- Takes a robot's cables down through the hollow swing reducer and keeps its grease away from them.
- Heights from the top of the aluminium gear case, downwards. The case has a 45 mm bore, 10 mm long, and warms by up to 40 K.
- Below, a hollow shaft with a 48 mm bore turns round the sleeve at up to 1,700 rpm.
- That shaft carries a lip seal, 45 × 58 × 7, between 123 and 130 mm. It is pushed on from below, after the sleeve is in place.
- A plastic cable liner goes inside: 39.6 mm across, and 40.1 mm over the top 13 mm, where it is to grip.
- Must not slip down or turn.
- 300 a year.

The seal's lip rubs at π × 0.045 × 1,700 / 60 = 4 m/s, which would groove a soft tube. So the sleeve is C45, turned, hardened where the lip runs, and ground there.

It is 45 mm outside and 40 mm inside. The 2.5 mm wall leaves 1.5 mm to the spinning shaft and keeps the cable way wide. The top 10 mm are 45.08 mm for a press fit in the case. Aluminium grows about 0.02 mm more than steel over 40 K at this size, so the fit stays tight. A 51 mm collar, 3 mm thick, rests on the case and sets the depth.

The lower end reaches 6 mm past the seal and starts with a 4 mm taper at 25°, so the lip slides on from below without being cut or folded.

The model, in CadQuery:

```python
"""S cable sleeve. z points up, from the underside of the robot's base; the top of the gear case is at z = 256."""

import math
import cadquery as cq

CASE_TOP = 256
CHAMBER_TOP = 246
SLEEVE_D = 45
SLEEVE_BORE = 40

start = 120
end = CASE_TOP + 3
edge = 0.3
lead = 4
r = SLEEVE_D / 2
seat_r = (SLEEVE_D + 0.08) / 2
flange_r = (SLEEVE_D + 6) / 2
bore_r = SLEEVE_BORE / 2

# The (radius, z) points, with the outer corners chamfered.
outside = [
    (r - lead * math.tan(math.radians(25)), start),
    (r, start + lead),
    (r, CHAMBER_TOP),
    (seat_r, CHAMBER_TOP),
    (seat_r, CASE_TOP),
    (flange_r - edge, CASE_TOP),
    (flange_r, CASE_TOP + edge),
    (flange_r, end - edge),
    (flange_r - edge, end),
]
inside = [
    (bore_r + edge, end),
    (bore_r, end - edge),
    (bore_r, start + edge),
    (bore_r + edge, start),
]

result = (
    cq.Workplane("XZ")
    .polyline(outside + inside)
    .close()
    .revolve(360, (0, 0), (0, 1))
)
```
